We want a one-way coupling for a wind-up toy: it slips with a click while the knob is wound, then drives the gear as the spring unwinds. It also anchors the spring's inner end.

Datum: the shaft's axis and the recessed face of the drive gear, in mm.
- Gear: twelve saw-toothed catches round the recess, 4.4 in radius at their tips and 4.75 at their roots, 1.3 deep. Drive is clockwise, seen from the spring.
- Shaft: a shoulder 3.4 across up to 0.7, a knurled 2 mm seat to 3.0, then 1.8.
- A fixed plate starts at 1.4, with a 5.25 hole. A fixed floor is at 5.4.
- Spring: strip 3 × 0.15, from 2.3 to 5.3, whose first turn fits a 5 mm hub. Its inner hook bends through 100° at a mid radius of 0.7, ends in a 0.25 tab, and must come out unbent if the knob is turned backward.

Torque: 14.8 N mm from the spring, up to 60 from fingers. Yearly: 300,000.

It has to flex at every click and still push hard, so hub and arms are one injection moulding in PA6, which is tough.

Two straight arms, 0.6 mm thick and 1.15 high, reach a radius of 4.72 mm. They bend about 0.5 mm to pass catch tips at 4.4. In drive they push end-on, as struts: 60 / (2 × 3.22) = 9.3 N each, over 0.69 mm², is 13 MPa. A buttress behind each arm leads that push into the hub, and the push bends it. With its outer corners at 140 and 175°, its root would be 0.96 mm wide and lie 1.73 mm off the line of the push: 9.3 × 1.73 / (1.15 × 0.96² / 6) = 91 MPa, while moist PA6 yields at about 45. So the corners lie at 165 and 200°. The weakest section is then 1.2 mm wide and lies 0.86 mm off that line: 9.3 × 0.86 / (1.15 × 1.2² / 6) = 29 MPa, to which plain compression adds less than 7. The buttress stays within a radius of 4.2 mm, 0.2 mm clear of the catches.

The 5 mm hub passes the plate's hole and carries the coil. Its notch has a round nose that pulls the hook. On the other side a ramp rises to the hub's surface and lifts the hook out when the hub turns backward.

The bore has three steps. A 3.65 mm recess seats on the shaft's shoulder, a 1.92 mm length grips the knurl, and a 1.84 mm length slips over the thin end.

The model, in FreeCAD:

```python
"""Pawl. The mainspring's hub, with two springy arms, which bend 0.5 mm to click past the catches while the knob is wound.

The drive gear's recessed face, from which the brief measures, lies at z = -0.8 here, and the spring lies toward +z.
"""

import FreeCAD as App
import Part
from FreeCAD import Vector
from math import asin, cos, degrees, radians, sin, sqrt, tan


def polar(radius, angle):
    return Vector(radius * cos(radians(angle)), radius * sin(radians(angle)), 0)


LEAD_IN = 0.3
PRESS = 0.08  # interference on a diameter; the shaft's knurl secures the fit
SHAFT_D = 2
END_D = 1.8
CASE_W = 11
LID = 0.9
PLATE = 0.8
SPRING_ROOM = 3.2
SIDE = CASE_W / 2
SPRING_FLOOR = SIDE - LID
SPRING_RIM = SPRING_FLOOR - SPRING_ROOM
GEAR_RIM = SPRING_RIM - PLATE
END_PLAY = 0.1
PASSING = 0.25
PIN_PLAY = 0.04
HIGH = GEAR_RIM - END_PLAY
TIER_3 = (-1.6, HIGH)
WEB = 0.8
CATCH_TIP = 4.4
PAWL_T, PAWL_TIP, PAWL_ROOT, PAWL_BACK = 0.6, 4.72, 1.9, 4.2  # the arm's root lies behind the middle, on a buttress
PAWL_AIM = 45
PAWL_HEEL = 165  # heel and foot spread the buttress, as the arm's push bends it
PAWL_FOOT = 200
PAWL_LINE = polar((CATCH_TIP + PAWL_TIP) / 2, PAWL_AIM).y  # the arm's middle line meets the middle of the catch
PAWL_Z = TIER_3[0] + WEB + END_PLAY / 2
PAWL_H = HIGH - END_PLAY - PAWL_Z  # the arms stay clear of the fixed plate when the hub bears on the fixed floor
STOP_D, STOP_Z, STOP_L = 3.4, TIER_3[0] + WEB, 0.7
SEAT_END = SPRING_RIM + 0.8  # of the knurl for the pawl
STRIP_T = 0.15
HUB_D, NOTCH_AIM, NOTCH_FLOOR, NOTCH_FOOT, NOTCH_RAMP = 5, 270, 1.55, 25, 75
TAB_L = 0.25
TAB_R = 0.7
TAB_BEND = 100
COIL_START = (HUB_D + STRIP_T) / 2


def tab_point(aim, radius=TAB_R, length=TAB_L):
    """A point of the spring's inner hook, whose bend lies toward aim: so far from the bend's middle, and so far along its straight tab."""
    return polar(COIL_START - TAB_R, aim) + polar(radius, aim + TAB_BEND) + polar(length, aim + TAB_BEND + 90)


# A straight strut with its nose cut to the catch
front = PAWL_LINE - PAWL_T / 2
back = PAWL_LINE + PAWL_T / 2
nose_start = polar(PAWL_TIP, PAWL_AIM)
nose_end = Vector(sqrt(PAWL_TIP**2 - back**2), back, 0)
nose_middle = polar(PAWL_TIP, (PAWL_AIM + degrees(asin(back / PAWL_TIP))) / 2)
# A buttress carries its push into the hub
outline = Part.makePolygon([
    nose_end,
    Vector(-sqrt(PAWL_BACK**2 - back**2), back, 0),
    polar(PAWL_BACK, PAWL_HEEL),
    polar(HUB_D / 2, PAWL_FOOT),
    Vector(-PAWL_ROOT, 0, 0),
    Vector(-PAWL_ROOT, front, 0),
    Vector(front / tan(radians(PAWL_AIM)), front, 0),
    nose_start,
])
arm = Part.Face(Part.Wire([Part.Arc(nose_start, nose_middle, nose_end).toShape()] + outline.Edges))
arm.translate(Vector(0, 0, PAWL_Z))
arm = arm.extrude(Vector(0, 0, PAWL_H))

hub_top = SPRING_FLOOR - END_PLAY
pawl = Part.makeCylinder(HUB_D / 2, hub_top - PAWL_Z, Vector(0, 0, PAWL_Z))
pawl = pawl.makeChamfer(LEAD_IN, [e for e in pawl.Edges if e.CenterOfMass.z > hub_top - 0.01])
pawl = pawl.multiFuse([arm, arm.rotated(Vector(0, 0, 0), Vector(0, 0, 1), 180)]).removeSplitter()

# Notch for the spring's inner hook: a round nose pulls the hook, and a ramp lifts it out when the knob is turned backward
nose, reach = TAB_R - STRIP_T / 2, TAB_L + END_PLAY
foot = tab_point(NOTCH_AIM, nose, reach)
ramp = [polar(NOTCH_FLOOR + (HUB_D / 2 - NOTCH_FLOOR) * share**2, NOTCH_AIM + NOTCH_FOOT + NOTCH_RAMP * share) for share in (0.2, 0.6, 1.05)]
bend = polar(COIL_START - TAB_R, NOTCH_AIM)
hook_start = polar(HUB_D / 2, NOTCH_AIM)
hook_end = tab_point(NOTCH_AIM, nose, 0)
notch = Part.Face(Part.Wire(
    [Part.Arc(hook_start, bend + polar(nose, NOTCH_AIM + TAB_BEND / 2), hook_end).toShape()]
    + Part.makePolygon([hook_end, foot, ramp[0]]).Edges
    + [Part.Arc(*ramp).toShape()]
    + Part.makePolygon([ramp[-1], polar(HUB_D, NOTCH_AIM + NOTCH_RAMP), polar(HUB_D, NOTCH_AIM), hook_start]).Edges
))
notch.translate(Vector(0, 0, SPRING_RIM))
pawl = pawl.cut(notch.extrude(Vector(0, 0, SPRING_ROOM)))

# Room for the stop, then the shaft's seat with its lead-in, then the shaft's thin end
stop_r = (STOP_D + PASSING) / 2
seat_r = (SHAFT_D - PRESS) / 2
end_r = (END_D + PIN_PLAY) / 2
seat_z = STOP_Z + STOP_L
bore = Part.Face(Part.makePolygon([
    Vector(0, 0, PAWL_Z),
    Vector(stop_r, 0, PAWL_Z),
    Vector(stop_r, 0, seat_z),
    Vector(seat_r + LEAD_IN, 0, seat_z),
    Vector(seat_r, 0, seat_z + LEAD_IN),
    Vector(seat_r, 0, SEAT_END),
    Vector(end_r, 0, SEAT_END),
    Vector(end_r, 0, SPRING_FLOOR),
    Vector(0, 0, SPRING_FLOOR),
    Vector(0, 0, PAWL_Z),
])).revolve(Vector(0, 0, 0), Vector(0, 0, 1), 360)
pawl = pawl.cut(bore).removeSplitter()

result = pawl
Part.show(result)
```
